- Fixed axle of the roller that holds up a rubber track's top run, about 100 N.
- Datum: the track's centre plane, outboard positive.
- Two 6204 bearings (20 × 47 × 14 mm) have their inner faces at −39 and +39 mm. The roller's bore between them is 40 mm.
- Spacer sleeves, 20.25 mm bore, run from the bearings to the side plates.
- The plates are 5 mm thick, with outer faces at −78 and +99 mm and open slots 20.5 mm wide.
- Nuts: M16 lock nut, 19.6 mm high, inboard; thin M16 nut, 8 mm, outboard; a 3 mm washer under each. Tightening them must clamp plates, sleeves and bearings.
- The shop also turns 640 axles a year with the same bearing seats, for rollers that carry up to 4.2 kN. It wants one bar stock for all.
- Mud and water. 160 a year.

For 100 N almost any steel would do. The bar is chosen by the loaded axles that share it: at 4.2 kN their 20 mm seats see about 120 MPa in bending, with shocks on top. So this one is 42CrMo4 too, from 25 mm bright bar.

The bar's own surface stays as a collar between −39 and +39 mm. It is the stop for both bearings, and clears the roller's bore by 7.5 mm. Outside it come the bearing seats, a light press fit, and then a 19.8 mm shank over which bearings and sleeves slide freely.

The shank ends 1 mm inside each plate's outer face. Therefore the washers press on the plates and not on the axle, and the clamping force runs through sleeves and inner rings to the collar. The M16 studs are 27 mm long inboard and 15 mm outboard, each about 4 mm more than its washer and nut take up. Zinc plating keeps the nuts removable. The bearing seats are masked for it: 8 µm of zinc would add 0.016 mm to their diameter, and the press fit is only 0.01 mm.

The model, in CadQuery:

```python
"""Carrier axle. Its outer end is short, for a thin nut."""

import cadquery as cq

PLATE = 5
PRESS = 0.01
SLIP = 0.1
PITCH = {3: 0.5, 4: 0.7, 6: 1, 8: 1.25, 10: 1.5, 12: 1.75, 16: 2, 20: 2.5}
TRACK_X = 501
INNER_X, OUTER_X = 423, 595  # inboard faces of the side plates
ROLLER_BEARING, ROLLER_SEAT, COLLAR_D = (20, 47, 14), 39, 25
SHANK_D = ROLLER_BEARING[0] - 2 * SLIP
STUD_D = 16
STUD_L = 27
SHORT_STUD_L = 15
AXLE_IN, AXLE_OUT = INNER_X + 1 - TRACK_X, OUTER_X + PLATE - 1 - TRACK_X


def turned(*section):
    """A round body about Z from its half section, corner by corner as (radius, z)."""
    return cq.Workplane("XZ").polyline(section).close().revolve(360, (0, 0, 0), (0, 1, 0))


def bearing_seat(collar, seat, bearing):
    """Half section from an axle's collar outward: the bearing's seat, and its lead-in from the shank."""
    r, end = (bearing[0] + PRESS) / 2, seat + bearing[2]
    return [(collar / 2, seat), (r, seat), (r, end - 0.5 - (bearing[0] - ROLLER_BEARING[0]) / 2), (SHANK_D / 2, end)]


def shank_end(shoulder):
    return [(SHANK_D / 2, shoulder - 0.5), (SHANK_D / 2 - 0.5, shoulder)]


def stud_end(shoulder, length=STUD_L):
    r, depth = STUD_D / 2, 0.8 * PITCH[STUD_D]
    return shank_end(shoulder) + [(r, shoulder), (r, shoulder + length - depth), (r - depth, shoulder + length), (0, shoulder + length)]


seat = bearing_seat(COLLAR_D, ROLLER_SEAT, ROLLER_BEARING)
outboard = stud_end(AXLE_OUT, SHORT_STUD_L)

result = turned(*[(r, -z) for r, z in (seat + stud_end(-AXLE_IN))[::-1]], *seat, *outboard)
```
